A mopping robot stands on four small wheels, and on a wet floor their grip decides whether it runs straight. The tyre goes on a hub 22 mm across and 7 mm wide, with a ridge round its middle that is 0.6 mm high and 1.6 mm wide at its foot. The axle is 14 mm above the floor, and the wheel runs in a slot at least 8.6 mm wide. A driven wheel carries about 1.65 N and a trailing one 0.8 N. The trailing pair has to hold 0.63 N sideways, a friction of 0.41, on tile wetted by the mop. A hand leaning on the robot can add 50 N to a wheel for a moment. No glue is wanted. With four to a robot, 800,000 are needed a year.

Grip on wet tile comes first, so the tyre is natural rubber, compression moulded. Whether it reaches 0.41 has to be tried on a wet floor.

The outside is 28 mm across, for the axle's height. Eighteen sipes, 1 mm wide and 0.7 mm deep, cross the tread and break the water film. At a spacing of 88 / 18 = 4.9 mm, one is always close to the contact.

The bore is 21.5 mm, so the tyre is stretched by 2.3% on the hub and holds without glue. A groove in the bore, 0.7 mm deep, takes the ridge and carries the side force if the grip of the stretch gives way.

The width of 7 mm covers the hub and leaves at least 0.8 mm to each side of the slot. The tread's edges are bevelled by 0.8 mm, and the mould parts there, off the running face. The tyre is soft enough to strip off the core over its groove.

The model, in build123d:

```python
"""Tyre."""

from build123d import *

AXLE_Z = 14
TYRE_W = 7
HUB_RIM_D = 22
SIPES, SIPE_W, SIPE_DEEP = 18, 1, 0.7  # they break the film on a wet floor


def turned(*corners):
    """A body of revolution about Z, from the corners (r, z) of its section; a third number rounds that corner."""
    with BuildPart() as body:
        with BuildSketch(Plane.XZ) as section:
            Polygon(*[corner[:2] for corner in corners], align=None)
            for r, z, radius in (corner for corner in corners if len(corner) == 3):
                fillet(section.vertices().sort_by_distance((r, z, 0))[0], radius)
        revolve(axis=Axis.Z)
    return body.part


seat, half = HUB_RIM_D / 2 - 0.25, TYRE_W / 2  # stretched over the hub and its ridge
side = [(seat + 0.7, 0.5), (seat, 0.85), (seat, half), (AXLE_Z - 0.8, half), (AXLE_Z, half - 0.8)]
with BuildPart() as tyre:
    add(turned(*side, *[(r, -z) for r, z in side[::-1]]))
    with PolarLocations(AXLE_Z, SIPES, start_angle=180 / SIPES):
        Box(2 * SIPE_DEEP, SIPE_W, TYRE_W, mode=Mode.SUBTRACT)

result = tyre.part
```
